A servo drive's power board, live at 310 V, stands 9.2 mm from the earthed metal plate of its heat sink, and parts on the board nearly fill that gap. A barrier on the plate is needed, 10,000 a year. Positions are given back from the drive's front face, then up from the case's bottom. The board overlaps the plate from 112 to 171.5 mm back and from 6 to 146 mm up. A pad from 128.65 to 158.65 mm back and 16 to 137 mm up stands 0.8 mm proud; the power semiconductors are bolted to it and need bare metal. Three posts 7.4 mm thick rise from the plate at (167, 12), (167, 139) and (164.5, 86). The metal may reach 95 °C.

A film does this without using up the gap. PET 0.3 mm thick withstands many times 310 V and bears 95 °C, and a steel-rule die cuts it.

The sheet is 60 × 142 mm and reaches 1 mm past the board at top and bottom. A window leaves the pad bare with 0.4 mm of play all round, so the film cannot creep under a semiconductor and spoil its heat path.

The posts get notches 8.8 mm wide that open to the rear edge. Closed holes would leave a strip only 0.1 mm wide behind the two outer posts, which would tear.

The weak place is beside the middle post, where just 1 mm of film remains between notch and window. The sheet has to be handled with care until it is glued down, after which the plate supports it.

The part in CadQuery (millimetres):

```python
"""Insulating sheet. Between the power board and the heat sink, drawn flat: x runs back from the drive's front face, y up from the case's bottom, z toward the plate.

Where a name or comment below says y and z, it means the drive's own axes, back and up, which are x and y here.
"""

import cadquery as cq

FRAME_END = 112
FIN_Y = [120.4 + 9.3 * k for k in range(6)]
CASE_SCREWS = {-1: (164.5, 86), 1: (FIN_Y[-1], 86)}  # y, z: one in each side cover, so that the case opens only with a tool
REAR_POSTS = [(167, 12), (167, 139)]
POWER_BOARD = (2.7, 171.5, 6, 146)  # y and z limits
SINK_Y = (FIN_Y[2] + FIN_Y[3]) / 2  # the power parts and the fan lie on this line, between two fins
MODULE_AT = (SINK_Y, 42)
FILM_T = 0.3


def panel(u0, u1, v0, v1, radius):
    """A rectangle between limits, with rounded corners, as thick as the film."""
    return (
        cq.Workplane("XY")
        .center((u0 + u1) / 2, (v0 + v1) / 2)
        .rect(u1 - u0, v1 - v0)
        .extrude(FILM_T)
        .edges("|Z")
        .fillet(radius)
    )


SINK_PAD = (MODULE_AT[0] - 15, MODULE_AT[0] + 15, 16, 137)

sheet = panel(FRAME_END - 0.5, POWER_BOARD[1], POWER_BOARD[2] - 1, POWER_BOARD[3] + 1, 2)
sheet = sheet.cut(panel(SINK_PAD[0] - 0.4, SINK_PAD[1] + 0.4, SINK_PAD[2] - 0.4, SINK_PAD[3] + 0.4, 3))
for y, z in (*REAR_POSTS, CASE_SCREWS[-1]):
    sheet = sheet.cut(panel(y - 4.4, y + 10, z - 4.4, z + 4.4, 4))

result = sheet
```
